This plate is one side of the welded tub between the tracks of a 65 kg robot. Measured in mm forward from mid-length and up from the ground, a 3 mm steel strip is welded inside its edge along (-200, 157), (-200, 76), (-60, 76), (-20, 58), (172, 58), (200, 86) and (200, 157). The drive's bearing housing has a 50 mm spigot at (154, 112), an 86 mm flange and four M6 screws 35 from its axis, at 45°. The idler's M12 axle sits at (-155.5, 117) and must slide from 5 behind that to 17 ahead. Its tensioner has M6 screws at (-94.5, 101) and (-94.5, 133). Each wheel loads the plate with 1 kN, 122 outside its face. The chain inside, near (66, 105), must be reached for oiling and joining. Wet snow; four a year.

The plate has to weld to the strip and hold threads, so I take 6 mm S355, laser-cut, with the M6 and M4 holes drilled and tapped afterwards. The thickness gives an M6 one diameter of thread. 1 kN at 122 mm is 122 N m. Tipping about the flange's edge, that pulls about 0.84 kN on each of the two furthest housing screws, which is modest for M6.

The outline follows the strip, with 6 mm radii at the lower corners to suit its bends. A 50.4 hole locates the housing. The idler's slot is 12.3 wide and 34.3 long, which is the thread plus 22 mm of travel and 0.3 of play.

For the chain I cut a hatch 50 by 58 with 8 mm corners. It leaves 38 mm of plate before the housing's hole. Two M4 threads above and below it take a cover. The paint must stay off the threads and off both faces round the slot, since a coat would settle under the axle's clamp.

The part in CadQuery (millimetres):

```python
"""Side plate. Lies flat: its y is the robot's z."""

import math
import cadquery as cq

BELT_T = 11
LUG_H = 13
SPROCKET_R, IDLER_R, WHEELBASE = 88, 93, 309.5
DRIVE_X, DRIVE_Z = 154, SPROCKET_R + BELT_T + LUG_H
IDLER_X, IDLER_Z = DRIVE_X - WHEELBASE, IDLER_R + BELT_T + LUG_H
TUB_X = 200
TUB_TOP = 157
SIDE_T = 6
PAN_T = 3
BELLY_Z, TAIL_Z, TAIL_X, BELLY_X, NOSE_CUT = 58, 76, -60, -20, 28
TUB_OUTLINE = [(-TUB_X, TUB_TOP), (-TUB_X, TAIL_Z), (TAIL_X, TAIL_Z), (BELLY_X, BELLY_Z), (TUB_X - NOSE_CUT, BELLY_Z), (TUB_X, BELLY_Z + NOSE_CUT), (TUB_X, TUB_TOP)]
HATCH_AT = (66, 105.5)
HATCH_W = 50
HATCH_H = 58
HATCH_SCREW_Z = 37.5
HOUSING_PILOT_D = 50
HOUSING_SCREW_R = 35
CARRIER_STEPS = ((58, 21), (50, 26), (42, 30))  # diameter, and how far out it reaches
CARRIER_D = CARRIER_STEPS[0][0]
AXLE_THREAD = 12
TENSION_RANGE = (-5, 17)
BLOCK_X = IDLER_X + CARRIER_D / 2 + 32
BLOCK_SCREW_Z = 16


def ring(radius, count, first=0):
    """Points evenly spaced on a circle."""
    return [(radius * math.cos(a), radius * math.sin(a)) for a in (math.radians(first + k * 360 / count) for k in range(count))]


HOUSING_SCREWS = ring(HOUSING_SCREW_R, 4, 45)
SIDE_PLATE_THREADS = [(DRIVE_X + x, DRIVE_Z + z) for x, z in HOUSING_SCREWS] + [(BLOCK_X, IDLER_Z + side * BLOCK_SCREW_Z) for side in (-1, 1)]
HATCH_SCREWS = [(HATCH_AT[0], HATCH_AT[1] + k * HATCH_SCREW_Z) for k in (-1, 1)]

# the chain is felt, oiled and joined through here
hatch = (
    cq.Workplane("XY")
    .center(*HATCH_AT)
    .rect(HATCH_W, HATCH_H)
    .extrude(SIDE_T)
    .edges("|Z")
    .fillet(8)
)

plate = (
    cq.Workplane("XY")
    .polyline(TUB_OUTLINE)
    .close()
    .extrude(SIDE_T)
    .edges("|Z and (not >Y)")
    .fillet(2 * PAN_T)
    .cut(hatch)
    .faces(">Z")
    .workplane(origin=(0, 0, SIDE_T))
    .pushPoints([(DRIVE_X, DRIVE_Z)])
    .hole(HOUSING_PILOT_D + 0.4)
    .pushPoints([(IDLER_X + sum(TENSION_RANGE) / 2, IDLER_Z)])
    .slot2D(TENSION_RANGE[1] - TENSION_RANGE[0] + AXLE_THREAD + 0.3, AXLE_THREAD + 0.3)
    .cutBlind(-SIDE_T)
    .pushPoints(SIDE_PLATE_THREADS)
    .hole(6)
    .pushPoints(HATCH_SCREWS)
    .hole(4)
)

result = plate
```
